This link joins a robot's shoulder to its elbow, with both drives on its inner side. Datum: shoulder axis; x runs along it from the robot's middle, with the link on the minus side.

- Elbow axis: parallel, 614 mm away.
- Shoulder drive: seat x = -53, spigot 160 mm, flange 192 mm, sixteen M8 threads on 176 mm.
- Elbow drive: seat x = -72, spigot 114 mm, flange 140 mm, twelve M5 threads on 127 mm.
- Padded stop pins, 22 mm across: 122 mm below the shoulder axis, travel 90° back and 155° forward; 87 mm from the elbow axis on the forearm's housing, 45° forward of upright, travel 100° back and 85° forward.
- That housing passes 97 mm above the elbow axis.
- A 17 mm cable bundle climbs the link and leaves 455 mm up through an M32 x 1.5 fitting; hands must reach it.
- Peak bending 1,500 N m, twist 570 N m.
- Light weight matters. 1,000 a year.

Weight here loads the shoulder, and the cables need a protected way up, so a hollow box suits both. I sand-cast it in A356 with cores and heat-treat it to T6.

The middle is about 104 x 78 mm with 7 mm side walls. With its draft and rounded corners its section modulus is about 60 cm³, so 1,500 N m gives 25 MPa. As a closed tube it sees about 6 MPa of shear from 570 N m. To keep it closed, the hand openings are two round 42 mm holes in the outer wall. Lower down the bundle needs a wide mouth, and there floor and roof are thicker.

Each hub is bored for its drive's spigot and drilled from outside for the screws. Their heads sit on hardened washers in counterbores, because they would settle into bare aluminium. Cast lugs on both hubs meet the stop pins. Those at the elbow reach 92 mm and pass under the housing. Seats and holes are milled from both sides.

The model, in build123d:

```python
"""Lower arm."""

import math
from collections import namedtuple
from functools import cache
from build123d import *

SIDE, FRONT, TOP = Plane.YZ, Plane.XZ, Plane.XY  # sketches in (y, z), (x, z) and (x, y); levels along +x, -y and +z
DRAFT = 1.2
LEAD = 0.5
ARM_LENGTH = 614
LEAN = 34
Thread = namedtuple("Thread", "pitch core clear sink head key")
PIPE, UNION, GLAND = 9.7, 14, 25  # R 1/8, M14 x 1 and M25 x 1.5
THREADS = {3: Thread(0.5, 2.5, 3.4, 6.2, 5.5, 2.5), 4: Thread(0.7, 3.3, 4.5, 8, 7, 3), 5: Thread(0.8, 4.2, 5.5, 10, 8.5, 4), 6: Thread(1, 5, 6.6, 11, 10, 5),
           8: Thread(1.25, 6.8, 9, 14, 13, 6), 10: Thread(1.5, 8.5, 11, 17.5, 16, 8), 12: Thread(1.75, 10.2, 13, 20, 18, 10), 16: Thread(2, 14, 18, 26, 24, 14),
           PIPE: Thread(0.907, 8.8, 0, 0, 0, 5), UNION: Thread(1, 13, 14.5, 0, 0, 17), GLAND: Thread(1.5, 23.5, 0, 0, 0, 29), 32: Thread(1.5, 30.5, 0, 0, 0, 0)}
WASHER_8 = (8.4, 16, 1.6)
WASHER_5 = (5.3, 10, 1)
HOME_PIN = 5
Diamond = namedtuple("Diamond", "d length shank shank_length land")
CASE_DOWEL = Diamond(6, 7, 4, 6, 1)
Motor = namedtuple("Motor", "frame pilot pilot_l pcd screw flange stator brake length cap shaft shoulder reach key end_screw plug")
MOTOR_2000 = Motor(130, 110, 5, 145, 8, 12, 84, 116, 152, 84, 22, 8, 32, 6, 5, 28)
MOTOR_750 = Motor(80, 70, 3, 90, 6, 8, 68, 100, 126, 56, 16, 8, 32, 5, 5, 21)
Cycloid = namedtuple("Cycloid", "flange body carrier length start thick pcd count screw inner_pcd inner_step inner_screw module teeth motor gap wall clock lean")
RV2 = Cycloid(192, 160, 140, 62, 5, 16, 176, 16, 8, 88, 28, 12, 1, 54, MOTOR_2000, 62, 22, 0, LEAN)
RV3 = Cycloid(140, 114, 106, 54, 5, 12, 127, 12, 5, 90, 24, 8, 0.8, 46, MOTOR_750, 55, 26, 90, LEAN)
RECESS = 3
SPIGOT = 10
CASE_STEP = 8
STRAP_T = 1.21
STRAP_W = 16
STRAP_FOOT = 12
HEAD_FACE = -35
LIFT_FACE = HEAD_FACE + RECESS  # J2 carrier face
LIFT_HOME_R = 126
CLIP_W = 14
SADDLE = 34
SADDLE_X = -119.5
ARM_SADDLE = (0, 278)
ARM_CLIP = (-12, 384)
ARM_CLIP_X = -113
ARM_PARTING, ARM_INNER, ARM_WALL, ARM_FLAT = -100, -93, 7, -169
ARM_ROWS = [(25, 89, -106, 5), (60, 82, -121, 12), (95, 70, -146, 17), (130, 61, -164, 19), (165, 56, -170, 19), (200, 54, -171, 19), (235, 53, -171, 19),
            (270, 53, -171, 19), (305, 52, -171, 19), (340, 52, -171, 19), (375, 51, -171, 19), (410, 51, -171, 19), (445, 50, -171, 19), (480, 50, -168, 19),
            (515, 49, -157, 17), (550, 48, -136, 13), (585, 47, -118, 10)]
HUB_R, HUB_X, TOP_HUB_R, TOP_HUB_X, HUB_FLOOR = 106, (-108, -45), 73, (-122, -72), 10
ARM_MOUTH = [(-64, 72, 10), (64, 72, 10), (42, 170, 26), (-42, 170, 26)]
ARM_ROOT, ARM_LIP = [(ARM_INNER, 60), (-114, 60), (-114, 178, 20), (ARM_INNER, 252)], (-158, 150, 200)  # floor and roof are thicker where the mouth opens the box
ARM_LID = (64, 236)
ARM_LID_AT = 296
ARM_LID_HOLES = (46, 218)
ARM_WINDOW, ARM_WINDOWS = 42, [(0, 318), (0, 384)]  # round, so that the arm stays a closed box in torsion
ARM_EARTH, ARM_EARTH_X = (-12, 324), -111
ARM_OUTLET, ARM_OUTLET_X, OUTLET_SEAT = (0, 455), -167, 48
LIFT_LUGS = [(-17.8, 17.8, 168), (277.2, 297, 136)]  # degrees forward of the arm, and reach
ELBOW_LUGS, ARM_MARK, ARM_MARK_X = [(15.5, 40.5, 92), (244.5, 270, 92)], (-48, -30, 484, 506), -80
ARM_STEPS, ARM_STEPS_X = [(-40, 516), (-40, 572), (-57, 572), (-57, 536, 2), (-52, 536, 1), (-52, 516, 2)], (-121, -95)  # on the front, under the upper hub
ELBOW_HOME = (81, 7)
ELBOW_FACE = -58
CUT = Mode.SUBTRACT
ASIDE = Mode.PRIVATE


def polar(radius, degrees, at=(0, 0)):
    return at[0] + radius * math.cos(math.radians(degrees)), at[1] + radius * math.sin(math.radians(degrees))


def ring(pcd, count, start=None, at=(0, 0)):
    """A bolt circle; it straddles the axes unless start is given."""
    return [polar(pcd / 2, (180 / count if start is None else start) + 360 * k / count, at) for k in range(count)]


def corners(size, at=(0, 0)):
    return [(at[0] + a * size[0] / 2, at[1] + b * size[1] / 2) for a, b in ((-1, -1), (1, -1), (1, 1), (-1, 1))]


def outline(points):
    """A sketch through corners (a, b) or (a, b, radius)."""
    with BuildSketch() as sketch:
        with BuildLine():
            Polyline(*[p[:2] for p in points], close=True)
        make_face()
        for p in points:
            if len(p) > 2 and p[2]:
                fillet(sketch.vertices().sort_by_distance((p[0], p[1], 0))[0], p[2])
    return sketch.sketch.face()


def rounded(size, radius=0, at=(0, 0)):
    return outline([(*p, radius) for p in corners(size, at)])


def span(a0, a1, b0, b1, radius=0):
    return rounded((a1 - a0, b1 - b0), radius, ((a0 + a1) / 2, (b0 + b1) / 2))


def circle(d, at=(0, 0)):
    return Face(Wire.make_circle(d / 2)).moved(Pos(*at))


def prism(plane, sketch, start, end, mode=Mode.ADD):
    """Extrudes a sketch between two levels of a plane."""
    return extrude(plane.offset(start) * sketch, abs(end - start), dir=plane.z_dir * math.copysign(1, end - start), mode=mode)


def disc(plane, d, start, end, at=(0, 0), mode=Mode.ADD):
    return prism(plane, circle(d, at), start, end, mode)


def turned(plane, profile, at=(0, 0), mode=Mode.ADD):
    """Revolves a profile of (diameter, level) or (diameter, level, radius) about the plane's normal."""
    centre = plane.from_local_coords((*at, 0))
    half = Plane(centre, x_dir=plane.y_dir, z_dir=plane.x_dir) * outline([(p[0] / 2, *p[1:]) for p in profile])
    return revolve(half, Axis(centre, plane.z_dir), mode=mode)


def drafted(sketch, start, end, edge=0, draft=DRAFT):
    """A side sketch drawn along x with draft, and with its far edge rounded."""
    body = Solid.extrude_taper(sketch, (0, 0, abs(end - start)), draft)
    if edge:
        body = body.fillet(edge, body.faces().sort_by(Axis.Z)[-1].edges())
    return SIDE.offset(start) * (body if end > start else body.mirror(TOP))


def parted(sketch, sides, edge=0, parting=0):
    """The same, to both sides of a parting."""
    return drafted(sketch, parting, sides[0], edge).fuse(drafted(sketch, parting, sides[1], edge))


Holes = namedtuple("Holes", "plane level way points d depth thread thread_depth sink above through ream", defaults=(0, 0, 0, 0, False, 0))
Seat = namedtuple("Seat", "plane at d mouth floor")


def tapped(plane, level, way, points, size, depth, through=False):
    thread = THREADS[size]
    return Holes(plane, level, way, points, thread.core, depth if through else depth + 3 * thread.pitch, size, depth, through=through)


def bolted(plane, level, way, points, size, grip, above=0):
    """Clearance holes; the heads bear at the level, in counterbores that reach so far above it."""
    return Holes(plane, level, way, points, THREADS[size].clear, grip, sink=THREADS[size].sink if above else 0, above=above, through=True)


def washered(plane, level, way, points, size, grip, above):
    """The same, sunk further for the hardened washer that keeps a head from settling into aluminium."""
    _, outside, thickness = {5: WASHER_5, 8: WASHER_8}[size]
    return bolted(plane, level - way * thickness, way, points, size, grip - thickness, above + thickness)._replace(sink=outside + 1)


def plain(plane, level, way, points, d, depth):
    return Holes(plane, level, way, points, d, depth, through=True)


def reamed(plane, level, way, points, d, depth, through=False):
    return Holes(plane, level, way, points, d - (0.5 if d > 13 else 0.2), depth if through else depth + 1, 0, depth, through=through, ream=d)


def sunk_end(dowel):
    """Diameter and length of the end that is pressed in."""
    return (dowel.shank, dowel.shank_length) if isinstance(dowel, Diamond) else (dowel[0], dowel[1] / 2)


def dowelled(plane, level, way, points, dowel):
    d, length = sunk_end(dowel)
    return reamed(plane, level, way, points, d, length + 0.5)


def earth_point(plane, level, way, at):
    """An M5 thread in a bare spot face."""
    return tapped(plane, level - 2 * way, way, [at], 5, 9)._replace(sink=13, above=3)


def port(plane, level, way, at, depth, size=PIPE):
    """A grease way with the thread for its plug."""
    return Holes(plane, level, way, [at], THREADS[size].core, depth, size, min(depth, 10), through=True)


def spots(holes, lift=0):
    """The mouth of each hole, with z out of the work."""
    plane = holes.plane
    return [Plane(plane.from_local_coords((*p, holes.level + holes.way * lift)), x_dir=plane.x_dir, z_dir=plane.z_dir * holes.way).location for p in holes.points]


def drill(*groups):
    tools = []
    for h in groups:
        mouth = h.thread or h.ream or h.d
        profile = [(0, h.above), (h.sink, h.above), (h.sink, 0), (mouth, 0)] if h.sink else [(0, 1), (mouth, 1)]
        if 0 < h.thread_depth < h.depth:
            profile += [(mouth, -h.thread_depth), (h.d, -h.thread_depth)]
        profile += [(profile[-1][0], -h.depth), (0, -h.depth - (0 if h.through else h.d / 2 / math.tan(math.radians(70))))]
        tool = turned(TOP, profile, mode=ASIDE).solid()
        tools += [tool.moved(spot) for spot in spots(h)]
    add(tools, mode=CUT)


def bore(*seats):
    for s in seats:
        way = math.copysign(LEAD, s.floor - s.mouth)
        turned(s.plane, [(0, s.mouth - way), (s.d + 4 * LEAD, s.mouth - way), (s.d, s.mouth + way), (s.d, s.floor), (0, s.floor)], s.at, CUT)


ARM_TOP = (0, ARM_LENGTH)


def saddle_points(at, tilt=0):
    return ring(SADDLE + 2 * STRAP_T + STRAP_FOOT + 2, 2, tilt, at)


HUB_SEAT, TOP_HUB_SEAT = LIFT_FACE - RV2.start - RV2.thick, ELBOW_FACE + RECESS - RV3.start - RV3.thick
ARM_HOLES = {
    "J2 case": washered(SIDE, HUB_X[0] + 8, -1, ring(RV2.pcd, RV2.count), RV2.screw, HUB_SEAT - HUB_X[0] - 8, 32),
    "J3 case": washered(SIDE, TOP_HUB_X[0] + 5, -1, ring(RV3.pcd, RV3.count, at=ARM_TOP), RV3.screw, TOP_HUB_SEAT - TOP_HUB_X[0] - 5, 24),
    "lid": tapped(SIDE, ARM_FLAT, -1, corners(ARM_LID_HOLES, (0, ARM_LID_AT)), 4, ARM_LIP[0] - ARM_FLAT, True),
    "saddle": tapped(SIDE, SADDLE_X, -1, saddle_points(ARM_SADDLE), 5, 11),
    "saddle ways": plain(SIDE, ARM_FLAT, -1, saddle_points(ARM_SADDLE), THREADS[5].sink, ARM_WALL + 1),  # for the screws of the saddle that clamps the cable bundle; it lies deep in the arm, which gives the bundle a longer bend at the shoulder
    "earth": earth_point(SIDE, ARM_EARTH_X, -1, ARM_EARTH),
    "clip": tapped(SIDE, ARM_CLIP_X, -1, [ARM_CLIP], 6, 12),
    "J2 dowel": dowelled(SIDE, HUB_SEAT, 1, [polar(RV2.pcd / 2, -RV2.clock)], CASE_DOWEL),
    "J3 dowel": dowelled(SIDE, TOP_HUB_SEAT, 1, [polar(RV3.pcd / 2, -RV3.clock, ARM_TOP)], CASE_DOWEL),
    "J2 home": reamed(SIDE, HUB_X[1] - 1, 1, [(0, LIFT_HOME_R)], HOME_PIN, 10),
    "J3 home": reamed(SIDE, TOP_HUB_X[1] - 1, 1, [polar(*ELBOW_HOME, ARM_TOP)], HOME_PIN, TOP_HUB_X[1] - 1 - ARM_PARTING, True),
    "outlet": tapped(SIDE, ARM_OUTLET_X, -1, [ARM_OUTLET], 32, 12, True),
    "J2 grease": port(SIDE, HUB_X[0], -1, (0, 0), HUB_FLOOR),
    "J3 grease": port(SIDE, TOP_HUB_X[0], -1, ARM_TOP, HUB_FLOOR),
}
ARM_SEATS = {
    "J2 flange": Seat(SIDE, (0, 0), RV2.flange + 2, HUB_X[1], HUB_SEAT),
    "J2 case": Seat(SIDE, (0, 0), RV2.body, HUB_SEAT, HUB_SEAT - SPIGOT - 1),
    "J3 case": Seat(SIDE, ARM_TOP, RV3.body, TOP_HUB_SEAT, TOP_HUB_SEAT - SPIGOT - 1),
}


def saddle_pad(at, tilt=0):
    return rounded((SADDLE + 2 * STRAP_FOOT + 6, STRAP_W + 4), 4).moved(Pos(*at) * Rot(0, 0, tilt))


def arm_section(place, half, outer, radius, inner=ARM_INNER, inner_radius=5):
    lean = lambda x: half - abs(x - ARM_PARTING) * math.tan(math.radians(2 * DRAFT))
    side = [(outer, lean(outer), radius), *([(ARM_PARTING, half, 0)] if inner > ARM_PARTING else []), (inner, lean(inner), inner_radius)]
    return TOP.offset(place) * outline([(x, -y, r) for x, y, r in side] + side[::-1])


def lug(hub_r, first, last, reach, at, zero, way):
    """A stop lug on a hub, between two angles counted from zero."""
    start, end = sorted((zero + way * first, zero + way * last))
    return outline([(*polar(r, a, at), 3) for r, a in ((hub_r - 8, start), (reach, start), (reach, end), (hub_r - 8, end))])


@cache
def arm_skin():
    with BuildPart() as part:
        loft([arm_section(*row) for row in ARM_ROWS])
        for radius, (outer, inner), at in ((HUB_R, HUB_X, (0, 0)), (TOP_HUB_R, TOP_HUB_X, ARM_TOP)):
            less = lambda x: 2 * (radius - abs(x - ARM_PARTING) * math.tan(math.radians(DRAFT)))
            turned(SIDE.rotated((180, 0, 0)), [(0, outer), (less(outer), outer, 3), (2 * radius, ARM_PARTING), (less(inner), inner), (0, inner)], (0, -at[1]))
        for sizes in LIFT_LUGS:
            add(drafted(lug(HUB_R, *sizes, (0, 0), 90, 1), ARM_PARTING, HUB_X[1] - 1, 1.5))
        for sizes in ELBOW_LUGS:
            add(drafted(lug(TOP_HUB_R, *sizes, ARM_TOP, 270, -1), ARM_PARTING, TOP_HUB_X[1] - 1, 1.5))
        add(drafted(span(*ARM_MARK, 4), ARM_PARTING, ARM_MARK_X, 2))  # plain pad on the inner side; the holes for the home pins lie in the lugs
        add(parted(outline(ARM_STEPS), ARM_STEPS_X, parting=ARM_PARTING))
    return part.part


def hub_rooms():
    return [turned(SIDE, [(0, x[0] + HUB_FLOOR), (rv.body - CASE_STEP + 3, x[0] + HUB_FLOOR, 3), (rv.body - 2, x[1] + 10), (0, x[1] + 10)], at, ASIDE)
            for rv, x, at in ((RV2, HUB_X, (0, 0)), (RV3, TOP_HUB_X, ARM_TOP))]


@cache
def arm_room():
    floor = ARM_INNER - ARM_WALL - 1
    with BuildPart() as part:
        loft([arm_section(place, half - ARM_WALL, outer + ARM_WALL + 2, radius - ARM_WALL, floor) for place, half, outer, radius in ARM_ROWS[3:-2]])
        prism(FRONT, outline([(ARM_FLAT, ARM_LIP[1]), ARM_LIP[:2], ARM_LIP[::2], (ARM_FLAT, ARM_LIP[2] + 30)]), -HUB_R, HUB_R, CUT)
        prism(SIDE, outline(ARM_MOUTH), floor - 1, ARM_FLAT - 40)
        for at in ARM_WINDOWS:
            disc(SIDE, ARM_WINDOW, floor - 20, ARM_FLAT - 40, at)
        prism(FRONT, outline(ARM_ROOT), -HUB_R, HUB_R, CUT)
        prism(SIDE, saddle_pad(ARM_SADDLE), ARM_INNER, SADDLE_X, CUT)
        disc(SIDE, 12, ARM_INNER, ARM_EARTH_X, ARM_EARTH, CUT)
        disc(SIDE, CLIP_W + 2, ARM_INNER, ARM_CLIP_X, ARM_CLIP, CUT)
        disc(SIDE, OUTLET_SEAT, ARM_FLAT, ARM_OUTLET_X + ARM_HOLES["outlet"].depth, ARM_OUTLET, CUT)
    return part.part


def arm_lid_seat():
    return rounded((ARM_LID[0] + 30, ARM_LID[1] + 4), 10, (0, ARM_LID_AT))


with BuildPart() as part:
    add(arm_skin())
    add([arm_room(), *hub_rooms()], mode=CUT)
    prism(SIDE, arm_lid_seat(), ARM_FLAT, ARM_FLAT - 10, CUT)
    disc(SIDE, OUTLET_SEAT, ARM_OUTLET_X, ARM_FLAT - 10, ARM_OUTLET, CUT)
    bore(*ARM_SEATS.values())
    drill(*ARM_HOLES.values())

result = part.part
```
